Each front wheel of a robotic mower hangs on a swinging arm, and 100,000 arms are needed a year, the same piece for left and right. Measured outward from the mower's middle, the arm turns on an 8 mm lengthwise pin at 13 mm, from 8 degrees up to 10 down, beside its opposite number. A clamp with a 22 mm bore grips it from 82 to 108 mm and locks the motor's 4 N m with a 5 mm peg at 97 mm, which points down and 22 degrees aft. A lead with an 8.6 mm plug runs inside and leaves upward at 27 mm through a 14 mm grommet, and a 6 mm magnet faces aft at 38 mm. The wheel pushes up with 86 N at up to 200 mm, against a 75 N spring at 101 mm, whose line runs 26 mm aft of the arm's axis, and a stop at 40.5 mm; wet grass surrounds it.

A lead inside and a round clamp outside call for a tube. Stainless 304, 22 x 2 mm, needs no coating and only sawing and drilling.

The bending moment at the stop is 86 x 159.5 - 75 x 60.5 = 9,180 N mm. Over a section modulus of 577 mm³ that is 16 MPa. At the 14 mm lead hole the moment is half that, and the weakened section sees about 18 MPa. Strength is ample; the 18 mm bore gives the plug room to pass.

The spring pushes 26 mm aft of the arm's axis and can add 75 x 26 = 1,950 N mm to the motor's 4 N m. The peg then takes 5.95 N m at 11 mm, or 541 N, on a 2 mm wall: 54 MPa, about a quarter of what 304 bears before it yields. Its hole is drilled twice, 22 degrees to either side, and the magnet's hole is drilled front and back. The same piece then serves left and right when turned round.

The inner end stops 2.5 mm from the middle. With both arms dropped by 10 degrees, their corners still pass with 1.5 mm between them.

CAD program (FreeCAD, mm):

```python
"""One front arm, which is half of the mower's front beam. With front = False the same program draws the rear axle."""

from math import cos, radians, sin

import FreeCAD as App
import Part
from FreeCAD import Vector

ARM_Y = 13
ARM_START = 2.5
SPRING_TILT = 22
TUBE_D, TUBE_WALL, TUBE_END, PEG_D, PEG_Y, LEAD_HOLE_D, LEAD_HOLE_Y = 22, 2, 108, 5, 97, 14, 27
SADDLE_Y = 46
SADDLE_PEG_D = 8
PIVOT_D = 8
LIFT_SWITCH_Y = 38
ARM_MAGNET_D = 6.1
UP = Vector(0, 0, 1)
DOWN = Vector(0, 0, -1)
AFT = Vector(1, 0, 0)
AHEAD = Vector(-1, 0, 0)
SIDES = (-1, 1)


def post(at, d, length, way=UP):
    """A round post, pin or bore of diameter d."""
    return Part.makeCylinder(d / 2, length, at, way)


def tube_holes(front):
    """Place, way and diameter of the holes in an axle tube's wall; a half of the front beam is drilled alike from both sides, to serve left and right."""
    if front:
        tilt = radians(SPRING_TILT)
        return [(LEAD_HOLE_Y, UP, LEAD_HOLE_D), *((PEG_Y, Vector(way * sin(tilt), 0, -cos(tilt)), PEG_D) for way in SIDES),
                *((LIFT_SWITCH_Y, way, ARM_MAGNET_D) for way in (AHEAD, AFT))]
    return [(side * y, way, d) for y, way, d in ((PEG_Y, DOWN, PEG_D), (LEAD_HOLE_Y, UP, LEAD_HOLE_D), (SADDLE_Y, UP, SADDLE_PEG_D)) for side in SIDES]


def tube_start(front):
    return ARM_START if front else -TUBE_END


front = True

start = Vector(0, tube_start(front), 0)
length = TUBE_END - tube_start(front)
along = Vector(0, 1, 0)
axle = post(start, TUBE_D, length, way=along).cut(post(start, TUBE_D - 2 * TUBE_WALL, length, way=along))
axle = axle.cut([post(Vector(0, y, 0), d, TUBE_D, way=way) for y, way, d in tube_holes(front)])
if front:
    axle = axle.cut(post(Vector(-TUBE_D, ARM_Y, 0), PIVOT_D, 2 * TUBE_D, way=AFT))

result = axle
Part.show(result)
```
